Each gripper finger of a living-room robot is to show a fine copper-coloured line along its sides and round its tip. The line comes from a separate part between the black blade and the black back cover.

Along the finger, z from the wrist's axis:
- The blade is 36 mm wide at z = 125, 33 mm at 148 and 24 mm near its tip at 181.5, with 6 mm tip corners.
- It has two pockets, open to this part, beside a 7 mm spine. They run from z = 137 to 178, and their outer edges from 14.5 to 10.5 mm off the centre line.
- The hollow back cover has nearly the same outline as the blade.
- Two 2.2 mm screws pass through the spine at z = 141 and 156, and clamp all three.
- The fingers hang at the far end of the arm, so mass counts.
- The colour must survive daily handling.
- 40 a year.

What is wanted is an edge, not a body, so a thin flat plate will do. I cut it by laser from 1 mm aluminium 5052, tumble it to take off the burrs that a hand would feel, and anodise it copper. Anodising is part of the metal's surface and does not peel at a thin edge as paint could.

The outline follows the blade 1 mm further out: 38 mm wide at the root, 35 mm at z = 148, narrowing to 26 mm, with 7 mm tip corners. That 1 mm is the visible line.

Two windows match the blade's pockets. They take about 2 g out of a 5 g plate, and nothing is lost, as blade and cover are hollow there too.

The 7 mm spine stays, because the screws clamp on it. Its 2.5 mm holes leave 2.25 mm of metal on either side.

The part in FreeCAD (millimetres):

```python
"""Finger plate."""

import FreeCAD as App
import Part
from FreeCAD import Vector

FINGER_TIP = 182.5
FINGER_W = (19, 17.5, 13)
FINGER_R = 7
PLATE_T = 1
SHELL_SCREWS = (141, 156)
POCKET_X = (14.5, 10.5)
POCKET_Z = (137, 178)
SPINE_W = 7
SHELL = [(125.3, 18.2, 10.5, 8.5), (148, 17, 10.5, 7.5), (168, 14.8, 10.5, 5.5), (181.8, 12.6, 10, 2.5)]  # z, half width at foot and crown, height
Z = Vector(0, 0, 1)


def holes(points, way, d, depth):
    """Round holes that open toward 'way' at the points."""
    return [Part.makeCylinder(d / 2, depth, p, way * -1) for p in points]


def upright_edges(solid):
    """The edges that run through the plate's thickness."""
    return [e for e in solid.Edges if abs(e.CenterOfMass.z - PLATE_T / 2) < 0.01]


def finger_outline(start):
    """Lying flat: x across the finger, y along the hand."""
    side = [Vector(w, y, 0) for w, y in zip(FINGER_W, (start, 148, FINGER_TIP))]
    other = [Vector(-p.x, p.y, 0) for p in side[::-1]]
    wire = Part.Wire([
        Part.Arc(*side).toShape(),
        Part.LineSegment(side[2], other[0]).toShape(),
        Part.Arc(*other).toShape(),
        Part.LineSegment(other[2], side[0]).toShape(),
    ])
    solid = Part.Face(wire).extrude(Z * PLATE_T)
    tip = [e for e in upright_edges(solid) if abs(e.CenterOfMass.y - FINGER_TIP) < 0.01]
    return solid.makeFillet(FINGER_R, tip)


def finger_windows():
    """The two hollows beside a finger's spine."""
    corners = [(SPINE_W / 2, POCKET_Z[0]), *zip(POCKET_X, POCKET_Z), (SPINE_W / 2, POCKET_Z[1])]
    points = [Vector(x, y, 0) for x, y in corners]
    window = Part.Face(Part.makePolygon(points + points[:1])).extrude(Z * PLATE_T)
    window = window.makeFillet(2, upright_edges(window))
    return [window, window.mirror(Vector(0, 0, 0), Vector(1, 0, 0))]


def make_finger_plate():
    plate = finger_outline(SHELL[0][0])
    screws = holes([Vector(0, y, PLATE_T) for y in SHELL_SCREWS], Z, 2.5, PLATE_T)
    for tool in finger_windows() + screws:
        plate = plate.cut(tool)
    return plate


result = make_finger_plate()
Part.show(result)
```
